- Side wall of a box that taps power from a busway duct. It also mounts the box on the duct.
- Datum: duct front face, box centre line, lower end of the wall. The wall's inner face is 90.5 mm from centre and runs 165 mm out to the cover. The wall is 305 mm high, and the box 229 mm wide over its flanges.
- The duct housing's side is 90.5 mm from centre at the face and 93.5 from 8 mm behind it. Its mounting rail, which also earths the box, lies 50 mm behind the face, with screws up to 6.5 mm at 106 mm from centre, 19 and 276 mm up.
- Two pivots with 6 mm spigots: 70 mm out, 182 up; and 145.6 out, 226.8 up.
- Conduit of 1/2 or 1 in (22.2 or 34.9 mm holes) enters 62 mm out, 39 up, if the fitter chooses this side.
- Each mounting screw may see 190 N pulling the wall off the rail.
- Dusty shop; no 1 mm wire may enter. 2,000 a year.

The wall has to reach round the duct and still be the side of the box, so I make both from one sheet: 1.5 mm DC01, laser-cut, bent and powder-coated. The flange's seat on the rail is masked and stays bare, because it earths the box through the duct. At the duct face it slopes out by 3.5 mm, which puts its inner face 94 mm from centre and clears the housing by 0.5. It then turns outwards as a flange on the rail.

The slots are 7.5 x 13.5 mm, long way up, so the fitter can shift the box. At 190 N a screw, 10.5 mm from the leg, a 40 mm strip of flange sees about 133 MPa, just under the 140 MPa at which the softest DC01 yields.

The knockouts are two concentric rings of 0.15 mm laser slit, each held by three ties: 1.8 mm wide on the large ring, 1.2 on the small. The laser's 1.1 mm piercing holes shrink to about 0.98 under 0.06 mm of paint, just enough to stop the wire. The pivot holes are 6.1 mm. The same paint would shrink them to 5.98 and keep the 6 mm spigots out, so I have both holes plugged while the wall is coated, and they stay 6.1. The model below notes these plugs and the mask on the flange's seat.

The part in FreeCAD (millimetres):

```python
"""Left side. Side wall (1 right, -1 left): it steps out round the duct and ends in the mounting flange.

x = 0 is the wall's inner face, y = 0 the duct face and z = 0 the wall's lower end.
The heights among the constants count from 13 mm (LIP) below that end.
"""

import math
import FreeCAD as App
import Part
from FreeCAD import Vector

T = 1.5
SPAN, LENGTH, LIP = 229, 305, 13
DEPTH = 165  # duct face to cover
WALL_X = 90.5  # inside of the side walls
STEP, FLANGE_Y = 3.5, -50  # mask the flange's seat (y = -50) for coating: bare, it earths the box
SLOT_X, SLOT_Z, SLOT = 106, (32, 289), (13.5, 7.5)  # the duct maker's own pattern
KNOCKOUT, KNOCKOUT_RINGS = (62, 52), ((34.9, 1.8), (22.2, 1.2))  # for 1 in and 1/2 in conduit: diameter, width of the ties
SLIT, PIERCE = 0.15, 1.1  # once coated, they bar a 1 mm probe
EARTH = (118, 78)  # y, z of the earth lug, clear of a torque driver on the load lugs
EARTH_STOPS = [(EARTH[0] + 10.7, EARTH[1] + z) for z in (-6, 6)]  # two rivet heads keep it from turning
PIVOT_Y, PIVOT_Z, SWING = 70, 195, 18
ARM_X = 85.6
SPIGOT_D = 6  # plug the pivot holes for coating: paint would keep the spigots out
LATCH_PIVOT = (58, 66)

X = Vector(1, 0, 0)


def bent(points, t):
    """Section of sheet along a centre line; the inside radii are t."""
    r = 1.5 * t
    points = [Vector(x, y, 0) for x, y in points]
    runs = [(b - a).normalize() for a, b in zip(points, points[1:])]
    normals = [Vector(-u.y, u.x, 0) for u in runs]
    sides, starts, ends = [], [], []
    for w in (-t / 2, t / 2):
        side = []
        start = points[0] + normals[0] * w
        starts.append(start)
        for p, u, v, m, n in zip(points[1:], runs, runs[1:], normals, normals[1:]):
            half = u.getAngle(v) / 2
            setback = r * math.tan(half)
            a = p - u * setback + m * w
            b = p + v * setback + n * w
            middle = p + (v - u).normalize() * (r / math.cos(half) - r) + (m + n).normalize() * w
            side += [Part.LineSegment(start, a), Part.Arc(a, middle, b)]
            start = b
        end = points[-1] + normals[-1] * w
        ends.append(end)
        side.append(Part.LineSegment(start, end))
        sides.append(side)
    outline = sides[0] + [Part.LineSegment(*ends)] + sides[1][::-1] + [Part.LineSegment(*starts)]
    return Part.Face(Part.Wire([line.toShape() for line in outline]))


def curl(r, t, sweep):
    """An arc of a ring about the origin, in the YZ plane: a knockout's slit."""
    return Part.makeLine(Vector(0, r, 0), Vector(0, r + t, 0)).revolve(Vector(), X, sweep)


def slot(x, z, length, width):
    """Outline of an upright slot in the XZ plane."""
    r = width / 2
    h = length / 2 - r
    a, b = Vector(x - r, 0, z - h), Vector(x - r, 0, z + h)
    c, d = Vector(x + r, 0, z + h), Vector(x + r, 0, z - h)
    lines = [
        Part.LineSegment(a, b),
        Part.Arc(b, Vector(x, 0, z + h + r), c),
        Part.LineSegment(c, d),
        Part.Arc(d, Vector(x, 0, z - h - r), a),
    ]
    return Part.Face(Part.Wire([line.toShape() for line in lines]))


BAIL = App.Placement(Vector(0, PIVOT_Y, PIVOT_Z), App.Rotation(X, -SWING))
LATCH = BAIL.multVec(Vector(-ARM_X, *LATCH_PIVOT))
hand = -1

flange = FLANGE_Y + T / 2
path = [(T / 2, DEPTH), (T / 2, 2), (STEP + T / 2, -7), (STEP + T / 2, flange), (SPAN / 2 - WALL_X, flange)]
side = bent(path, T).extrude(Vector(0, 0, LENGTH))

cuts = [slot(SLOT_X - WALL_X, z - LIP, *SLOT).extrude(Vector(0, FLANGE_Y, 0)) for z in SLOT_Z]

holes = [(PIVOT_Y, PIVOT_Z, SPIGOT_D / 2 + 0.05)]
if hand > 0:  # the earth lug's screw and stops
    holes.append((*EARTH, 5.5 / 2))
    holes += [(y, z, 4.2 / 2) for y, z in EARTH_STOPS]
else:
    holes.append((LATCH.y, LATCH.z, SPIGOT_D / 2 + 0.05))
cuts += [Part.makeCylinder(r, T, Vector(0, y, z - LIP), X) for y, z, r in holes]

for d, tie in KNOCKOUT_RINGS:  # cut right through but for three ties each
    slit = curl(d / 2 - SLIT, SLIT, 120 - math.degrees((2 * tie + PIERCE) / d)).extrude(Vector(T, 0, 0))
    pierce = Part.makeCylinder(PIERCE / 2, T, Vector(0, (d - SLIT) / 2, 0), X)
    cutter = slit.fuse(pierce).removeSplitter()
    for angle in (0, 120, 240):
        cuts.append(cutter.rotated(Vector(), X, angle).translated(Vector(0, KNOCKOUT[0], KNOCKOUT[1] - LIP)))

side = side.cut(cuts)

result = side if hand > 0 else side.mirror(Vector(), X)
Part.show(result)
```
